- Job: hangs a 70 kg delta robot under an overhead frame. Dry hall; 200 a year.
- Datum: robot axis and underside; arms point to 60°, 180° and 300°.
- Frame: three pads, 38 × 92 × 5, on top at R311, 17.5° past each arm. Each has two M16 holes 65 apart and two M5 24 apart.
- Shoulder brackets, 120 × 48, below: centred 200 out along each arm and 60 to its left. Four M10 at 92 × 24, two 8 mm dowels 44 apart. Each brings 180 N m from its drive, and for an instant 9 kN × 80 mm = 720 N m when its arm hits a stop.
- Tool motor with lead outlets, reaching R44, rises through the middle. Its three M6 pillars stand on a 124 circle from 30°.
- Three M10 lifting eyes at R203.
- Cables pass at (70, 66) and (28, 67), in bushes for 36 holes.
- Light covers and sheet parts take M5 on both faces. The M5 at (42, 93) on top also earths the plate.
- Beyond R270, a path 70 wide stays open for each rising arm. An arm that hits its upper stop presses the buffer up to 17 mm and comes in to R228, 50 wide.

Three far supports and three drives suggest a disc with three lugs. The disc is R165 and the lugs reach R329, turned 17.5° so that raised arms pass beside them. An arm that presses its stop fully clears the lug's side by only 2 mm, so the lug can't grow wider there.

I take 20 mm S355. If one lug took the whole 720 N m of a stop at its weakest section, through the pad's holes, about 46 mm of width would remain: 720 N m / (46 × 20² / 6 mm³) = 235 MPa, below the steel's yield of 345 MPa.

Plasma cutting gives the outline, since only small areas need accuracy. The three bracket seats are milled 0.5 deep in one setting with their dowel holes, which sets the drives true to each other. Each seat is 3 mm larger than its bracket all round.

The middle bore of 96 leaves 4 mm beside the motor's lead outlets. Bracket screws sink 11 mm into counterbores. Outline and middle bore are chamfered 0.8 before powder coating. The seats, dowel holes and threads, with that of the earth screw, are masked from the powder.

The part in FreeCAD (millimetres):

```python
"""Top plate."""

import math
import FreeCAD as App
import Part
from FreeCAD import Vector


def polar(radius, angle):
    return radius * math.cos(math.radians(angle)), radius * math.sin(math.radians(angle))


def ring(diameter, count, start=0):
    """Places on a bolt circle."""
    return [polar(diameter / 2, start + 360 * k / count) for k in range(count)]


def turned_by(point, angle):
    """A point or direction turned about z."""
    c, s = polar(1, angle)
    return (point[0] * c - point[1] * s, point[0] * s + point[1] * c, *point[2:])


ARM_ANGLES = (180, 300, 60)
SHOULDER_R = 200
PITCH = {3: 0.5, 4: 0.7, 5: 0.8, 6: 1, 8: 1.25, 10: 1.5, 12: 1.75, 16: 2}
TAP_DRILL = {3: 2.5, 4: 3.3, 5: 4.2, 6: 5, 8: 6.8, 10: 8.5, 12: 10.2}
CLEARANCE = {3: 3.4, 4: 4.5, 5: 5.5, 6: 6.6, 8: 9, 10: 11, 12: 13, 16: 17.5}
COUNTERBORE = {5: 10, 6: 11, 10: 18}
DOWEL_SLIP = 0.03
PLATE_T = 20
PLATE_R = 165
SEAT_DEPTH, SEAT_MARGIN, SEAT_CORNER = 0.5, 3, 7.5  # milled for the drive brackets
PLATE_CHAMFER = 0.8  # leaves 0.3 where the plasma cut runs 0.5 under
LUG_ANGLE, LUG_END, LUG_W, LUG_CORNER, LUG_BLEND = 17.5, 329, 90, 8, 30
PAD_W = 92
PAD_R = 311
PAD_SCREW_SPAN = 24
LUG_SIDE = -42.5  # beside the arm; it flares out under the pad
LUG_FLARE, LUG_TIP, LUG_TAPER = [(299, LUG_SIDE), (310, -PAD_W / 2)], [(LUG_END, -PAD_W / 2), (LUG_END, LUG_W / 2)], [(300, LUG_W / 2), (115, 108)]
LUG_OUTLINE = [(100, LUG_SIDE), *LUG_FLARE, *LUG_TIP, *LUG_TAPER]
MOUNT_SPAN = 65
EYE_AT = (202, 16)
PLATE_BORE = 96
SHALLOW_SINK, DEEP_SINK = 6, 11
CABLE_HOLES = [(70, 66), (28, 67)]
CABLE_HOLE_D = 36
EARTH_AT = (42, 93)
SLOT_HALF, WALL_T = 34, 2
BRACKET_Y = SLOT_HALF + WALL_T
BRACKET_W = 120
BRACKET_T = 48
BRACKET_SCREWS = [(x, z) for x in (-46, 46) for z in (12, 36)]
BRACKET_DOWELS, BRACKET_DOWEL_D = [(-22, 24), (22, 24)], 8
BRACKET_DOWEL_DEPTH = 14
PILLARS = ring(124, 3, 30)
LOBE_ANGLE = 60
COVER_INSERTS = [(178, -64), (178, 130)]
HOOK_SCREW = -34
WALL_HEAD_SCREWS = [(140, 60), (118, 88)]
SHELL_T = 2.5
CAP_SCREWS = ring(122, 3, 112)
HOOD_BACK = 118
HOOD_EARS = [((58, -62), 90), ((113, 66), 180), ((-26.5, 102), 0)]
HOOD_SCREWS = [at for at, _ in HOOD_EARS]
SOCKET_PANEL_X = 40
SOCKET_PANEL_Y = HOOD_BACK - SHELL_T - 1.5
SOCKET_PANEL_SCREWS = [(-42, -18), (42, -18)]
POWER_TIE = (128, -23)
ENCODER_TIE = (128, 20)
TIE_MOUNTS = ([(turned_by(POWER_TIE, a + LOBE_ANGLE), a + LOBE_ANGLE) for a in ARM_ANGLES]
              + [(turned_by(ENCODER_TIE, a + LOBE_ANGLE), a + LOBE_ANGLE) for a in ARM_ANGLES[::2]] + [((114, 22), 45)]
              + [(polar(81, a), a - 90) for a in (285, 175)])
Z = Vector(0, 0, 1)


def outline(points):
    """A face of one closed polygon."""
    corners = [Vector(x, y, 0) for x, y in points]
    return Part.Face(Part.makePolygon(corners + corners[:1]))


def bore(shape, diameter, start, end, places=((0, 0),)):
    """Cut cylinders along z."""
    return shape.cut([Part.makeCylinder(diameter / 2, abs(end - start), Vector(x, y, min(start, end))) for x, y in places])


def drilled_depth(size, thread):
    return thread + 3 * PITCH[size]


def blind_threads(shape, size, thread, places, mouth, way):
    """Tapped blind holes that run from the mouth height, up (way 1) or down (way -1)."""
    shape = bore(shape, size, mouth, mouth + way * thread, places)
    return bore(shape, TAP_DRILL[size], mouth, mouth + way * drilled_depth(size, thread), places)


def upright(shape):
    """The edges that run along z."""
    return [e for e in shape.Edges if e.BoundBox.ZLength > 0.1]


def near(edges, *points):
    """The upright edge next to each point."""
    return [min(edges, key=lambda e: math.hypot(e.CenterOfMass.x - x, e.CenterOfMass.y - y)) for x, y in points]


def at_arms(points, offset=0):
    """Points that repeat at each arm, in the frame of the body."""
    return [turned_by(p, a + offset) for a in ARM_ANGLES for p in points]


MOUNT_HOLES = at_arms([(PAD_R, MOUNT_SPAN / 2), (PAD_R, -MOUNT_SPAN / 2)], LUG_ANGLE)
PAD_SCREWS = at_arms([(PAD_R, PAD_SCREW_SPAN / 2), (PAD_R, -PAD_SCREW_SPAN / 2)], LUG_ANGLE)
EYES = at_arms([EYE_AT], LUG_ANGLE)
PLATE_BRACKET_SCREWS = at_arms([(SHOULDER_R - x, BRACKET_Y + z) for x, z in BRACKET_SCREWS])
PLATE_DOWELS = at_arms([(SHOULDER_R - x, BRACKET_Y + z) for x, z in BRACKET_DOWELS])
PLATE_COVER_SCREWS = at_arms(COVER_INSERTS[:1], LOBE_ANGLE)
PLATE_WALL_SCREWS = at_arms([(x, -y) for x, y in WALL_HEAD_SCREWS])
PLATE_PANEL_SCREWS = [(SOCKET_PANEL_X + x, SOCKET_PANEL_Y + y) for x, y in SOCKET_PANEL_SCREWS]
PLATE_M5_ABOVE = PAD_SCREWS + CAP_SCREWS + PLATE_PANEL_SCREWS + [EARTH_AT]
HOOK_SCREWS = [(x + HOOK_SCREW, y) for x, y in COVER_INSERTS]
PLATE_M5_BELOW = PLATE_WALL_SCREWS + at_arms(HOOK_SCREWS[:1], LOBE_ANGLE) + [at for at, _ in TIE_MOUNTS]
PLATE_COUNTERBORES = [(10, DEEP_SINK, PLATE_BRACKET_SCREWS), (6, DEEP_SINK, PILLARS), (5, SHALLOW_SINK, PLATE_COVER_SCREWS)]
PLATE_THREAD = 10


def plate_blank():
    # the seam of the disc lies inside a lug
    disc = Part.makeCylinder(PLATE_R, PLATE_T).rotated(Vector(), Z, ARM_ANGLES[0] + LUG_ANGLE)
    lugs = [outline([turned_by(p, a + LUG_ANGLE) for p in LUG_OUTLINE]).extrude(Z * PLATE_T) for a in ARM_ANGLES]
    blank = disc.multiFuse(lugs).removeSplitter()
    blank = blank.makeFillet(LUG_CORNER, near(upright(blank), *at_arms(LUG_TIP, LUG_ANGLE)))
    return blank.makeFillet(LUG_BLEND, near(upright(blank), *at_arms([(PLATE_R, LUG_SIDE), *LUG_FLARE, *LUG_TAPER], LUG_ANGLE)))


def bracket_seats():
    length, width = BRACKET_W + 2 * SEAT_MARGIN, BRACKET_T + 2 * SEAT_MARGIN
    seat = Part.makeBox(length, width, SEAT_DEPTH, Vector(SHOULDER_R - length / 2, BRACKET_Y + BRACKET_T / 2 - width / 2, 0))
    seat = seat.makeFillet(SEAT_CORNER, upright(seat))
    return [seat.rotated(Vector(), Z, a) for a in ARM_ANGLES]


plate = bore(plate_blank(), PLATE_BORE, 0, PLATE_T)
plate = plate.makeChamfer(PLATE_CHAMFER, [e for e in plate.Edges if e.BoundBox.ZLength < 0.01])
plate = plate.cut(bracket_seats())
plate = bore(plate, CABLE_HOLE_D, 0, PLATE_T, CABLE_HOLES)
plate = bore(plate, CLEARANCE[16], 0, PLATE_T, MOUNT_HOLES)
plate = bore(plate, 10, 0, PLATE_T, EYES)
plate = bore(plate, BRACKET_DOWEL_D + DOWEL_SLIP, 0, BRACKET_DOWEL_DEPTH, PLATE_DOWELS)
for size, sink, places in PLATE_COUNTERBORES:
    plate = bore(plate, CLEARANCE[size], 0, PLATE_T, places)
    plate = bore(plate, COUNTERBORE[size], PLATE_T - sink, PLATE_T, places)
plate = bore(plate, 5, 0, PLATE_T, HOOD_SCREWS)
plate = blind_threads(plate, 5, PLATE_THREAD, PLATE_M5_ABOVE, PLATE_T, -1)
plate = blind_threads(plate, 5, PLATE_THREAD, PLATE_M5_BELOW, 0, 1)

result = plate.removeSplitter()
Part.show(result)
```
